A thin line of light runs down the front edge of the left side cover of a mobile robot and shows its state. This part turns the dots of an LED strip into that line. Datum: wheel axis and floor; y ahead, z up.

- Cover: 3 mm thick, curved both ways; seen from the side, its front edge runs through y 105, z 12; y 110, z 84; and y 68, z 263
- A silver ring lies above, with its underside at z 264. Under it the line turns and runs on ahead by at least 30 mm.
- LED strip: self-adhesive, 4 × 1.5 mm, 12 V, 5 W per metre
- Visible width about 4 mm, even, with no dots
- It must not stand proud of the cover, where shelves would scrape it
- Room behind: up to 12 mm from the cover's outer face
- 300 a year

The edge bends in side view and follows a surface curved both ways, so a straight extruded profile would have to be forced into place. I print the guide to shape in white PA12, which lets light through and scatters it.

It caps the cover's edge. The visible band reaches about 4 mm ahead of it and lies 1 mm under the cover's outer surface, so a shelf meets the cover first. Behind the cover a lip laps its inside by 4 mm, with 0.1 mm for glue; it holds the guide in line.

The guide is 6 mm thick. A groove in its back, 1.6 mm deep, takes the LED strip, its middle 1 mm ahead of the cover's edge so that most of it shines into the visible band. That leaves 4.4 mm of nylon in front of the LEDs. It blurs the dots only if they lie no further apart than that, so the strip must have about 240 LEDs per metre, 4.2 mm apart. The groove stops short of the guide's lower end, and runs on to the top.

A flat strip doesn't bend sideways, and at z 84 the groove turns by 17°. So I have the strip cut there, and its two pieces joined by short wires. Its own adhesive is on its back, away from the guide; a film of clear silicone adhesive in the groove holds it.

At the top a bar 5 mm high runs 36 mm ahead under the ring. White nylon carries light only a few millimetres sideways. Without LEDs of its own nearly all of the bar stays dark, and the line misses the 30 mm that it should run on. So a step in the bar's back, as deep as the groove, takes a third piece of strip, as long as the bar. It is glued in the same way, and short wires join it to the piece below. It has the same 4.4 mm of nylon in front, and ends flush with the guide's back, 7 mm behind the cover's outer face and within the 12 mm of room. Ahead of the groove a ledge under it, and at the bar's tip a wall, each about 1 mm thick, cover its edge and its end.

The groove opens into this step, so that the strip in it ends right under the bar's strip. I have that end cut level, to fit against it. The last LED then lies half a strip's width and half a pitch below the bar's LEDs: 2 + 2.1 = 4.1 mm, less than the 4.4 mm of nylon in front. If the groove ended 3.4 mm below the step, 2 + 3.4 + 2.1 = 7.5 mm would part them, and the line would have a dim spot where it turns. The joining wires pass through the same opening.

The model, in CadQuery:

```python
"""Left front light line.

Here y points astern, so the brief's y ahead is -y; x points left, and z is up from the floor. The cheek is the side cover.
"""

import cadquery as cq

WALL = 3  # of every formed cover
SEAM = 0.6  # between two silver covers
BOND = 0.1  # glue line
RING_Z = 264
RING_LOW = (266, 274)
CHEEK_UPPER = [(354, 250, 251), (RING_Z, *RING_LOW), (174, 273, 320), (84, 275, 370), (-6, 275, 420)]  # height, half width, half length
CHEEK_LOWER, CHEEK_LOWER_Y = [(-20, 263, 368), (300, 297, 374)], -10  # tucks in under the crease
CHEEK_FRONT = [(-105, 12), (-110, 84), (-68, RING_Z - SEAM)]  # its edges: y, z
CHEEK_REAR = [(84, 12), (72, 111), (130, RING_Z - SEAM)]
EDGE_LIGHT_SUNK, EDGE_LIGHT_T, EDGE_LIGHT_W, EDGE_LIGHT_LIP, EDGE_LIGHT_HOOK = 1, 6, 4, 4, 36
STRIP_W, STRIP_T, STRIP_OUT, STRIP_END = 4, 1.5, 1, 8  # LED strip in the back of each light guide; how far outside the cheek's edge, and short of each end that has no bar
BROW_W = 5


def span(x0, x1, y0, y1, z0, z1):
    """A box between two corners."""
    return cq.Workplane(origin=(min(x0, x1), min(y0, y1), min(z0, z1))).box(
        abs(x1 - x0), abs(y1 - y0), abs(z1 - z0), centered=False
    )


def prism(x, points, depth):
    """An outline of y, z corners drawn along +x from x; a corner's third number is its radius."""
    body = cq.Workplane("YZ", origin=(x, 0, 0)).polyline([p[:2] for p in points]).close().extrude(depth)
    for p in points:
        if len(p) > 2:
            corner = cq.selectors.NearestToPointSelector((x + depth / 2, p[0], p[1]))
            body = body.edges(corner).fillet(p[2])
    return body


def oval(z, half_x, half_y, y=0):
    """A level ellipse that is longer than it is wide."""
    edge = cq.Edge.makeEllipse(
        half_y, half_x, pnt=cq.Vector(0, y, z), dir=cq.Vector(0, 0, 1), xdir=cq.Vector(0, -1, 0)
    )
    return cq.Wire.assembleEdges([edge])


def cheek_body(wall):
    """The cheek on the +x side: it flares down from the ring, and tucks in under a slanted crease."""
    upper = cq.Solid.makeLoft([oval(z, a - wall, b - wall) for z, a, b in CHEEK_UPPER])
    lower = cq.Solid.makeLoft([oval(z, a - wall, b - wall, CHEEK_LOWER_Y) for z, a, b in CHEEK_LOWER], True)
    return (
        cq.Workplane(obj=upper)
        .intersect(span(200, 300, -140, 160, -5, RING_Z + 20))
        .intersect(cq.Workplane(obj=lower))
    )


def cheek_outline(grow):
    """The cheek as seen from the side."""
    front, rear = [(y - grow, z) for y, z in CHEEK_FRONT], [(y + grow, z) for y, z in CHEEK_REAR]
    return [(*front[0], 2), (*rear[0], 2), (*rear[1], 20), rear[2], front[2], (*front[1], 40)]


def strip_body(edge, way, play, hook):
    """The groove, with some play, for the LED strip behind one edge of the +x cheek; it runs on to the top and along the bar under the ring."""
    (y0, z0), (y1, z1), (y2, z2) = edge
    short, back = STRIP_END - 5 * play, EDGE_LIGHT_SUNK + EDGE_LIGHT_T
    end = -1  # out through the top
    run = [(y0 + (y1 - y0) * short / (z1 - z0), z0 + short), (y1, z1, 15), (y2 + (y1 - y2) * end / (z2 - z1), z2 - end)]
    sides = [[(p[0] + way * STRIP_OUT + s * (STRIP_W / 2 + play), *p[1:]) for p in run[::s]] for s in (1, -1)]
    # a ledge under the bar's strip and a wall at its tip stay
    room = prism(210, sides[0] + sides[1], 100).union(
        span(210, 310, y2, y2 + way * (EDGE_LIGHT_W + 0.4 + hook - 1), z2 - STRIP_W - play, z2 + 1)
    )
    return cheek_body(back - STRIP_T - play).intersect(room).cut(cheek_body(back + 5 * play))


def edge_light(edge, way, hook):
    """An opal light guide that caps one edge of the +x cheek and laps its inside."""
    top = edge[2][1]
    outer, inner = [[(y + way * by, z) for y, z in edge] for by in (EDGE_LIGHT_W + 0.4, -EDGE_LIGHT_LIP)]
    tip = [(outer[2][0] + way * hook, top - BROW_W), (outer[2][0] + way * hook, top)]
    bend = (outer[2][0] + (outer[1][0] - outer[2][0]) * BROW_W / (top - outer[1][1]), top - BROW_W, 5)
    lap = (
        prism(205, cheek_outline(0.4), 100)
        .union(span(205, 305, -40, 40, 0, top + 1))
        .union(span(205, 305, -100, 80, 0, edge[0][1] + 3))
        .cut(cheek_body(WALL + BOND))
    )
    profile = [
        (outer[0][0], outer[0][1] + 2),
        (*outer[1], 15),
        bend,
        *tip,
        inner[2],
        (*inner[1], 15),
        (inner[0][0], inner[0][1] + 2),
    ]
    return (
        cheek_body(EDGE_LIGHT_SUNK)
        .intersect(prism(210, profile, 100))
        .cut(cheek_body(EDGE_LIGHT_SUNK + EDGE_LIGHT_T))
        .cut(lap)
        .cut(strip_body(edge, way, BOND, hook))
    )


result = edge_light(CHEEK_FRONT, -1, EDGE_LIGHT_HOOK)
```
